- Job: carries a line through the wall of a rock breaker's round steel base. Two carry oil, one holds a cable socket.
- Wall: structural steel, 15 mm thick, 380 mm outside radius, with a radial hole of 40 mm.
- Oil sleeves: a hose fitting screws in from each side. Each has a stud M26 × 1.5, 16 mm long, and seals on the flat face round the thread, under a hexagon of 32 mm across flats.
- Cable sleeve: takes a socket with the same thread from outside.
- Oil pressure: up to 250 bar.
- The joint to the wall is permanent and sees vibration, rain and dust.
- Quantity: 180 a year.

The fittings decide the shape: a thread right through, and a flat, square face at each end. I turn it from S355, which welds to the wall, and tap it M26 × 1.5.

Two studs take 2 × 16 = 32 mm, so a length of 50 keeps them 18 apart. Centred in the 15 mm wall, the sleeve stands out 17.5 on each side, which leaves room for a weld all round and keeps the seal faces away from it.

The outside is 39.7, for 0.3 of play in the 40 hole. The wall outside the thread is 6.85 mm, which is thick for a radius of 13, so the stress peaks at the bore. There 250 bar gives about 25 × (19.85² + 13²) / (19.85² − 13²) = 63 N/mm², under a fifth of S355's yield strength. The thread's edges are only broken, by 0.1 mm. A normal countersink would eat into the ring on which the fitting seals. The outer edges have 1 mm chamfers.

The part in CadQuery (millimetres):

```python
"""Port sleeve."""

import cadquery as cq

lead_in = 1
fit_up = 0.3  # round a piece that is welded into a hole
main_port = 26  # 3/4 inch: supply, return and hammer
port_mouth = 0.1  # ISO 9974-1 seals on the face beside the thread, so a port's edge is only broken
sleeve_d, sleeve_length = 40, 50


def sleeve_profile(outer, inner, length, mouth=lead_in):
    big, small = outer / 2, inner / 2
    return [(small + mouth, 0), (big - lead_in, 0), (big, lead_in), (big, length - lead_in), (big - lead_in, length), (small + mouth, length),
            (small, length - mouth), (small, mouth)]


profile = sleeve_profile(sleeve_d - fit_up, main_port, sleeve_length, port_mouth)

result = cq.Workplane("XZ").polyline(profile).close().revolve(360, (0, 0, 0), (0, 1, 0))
```
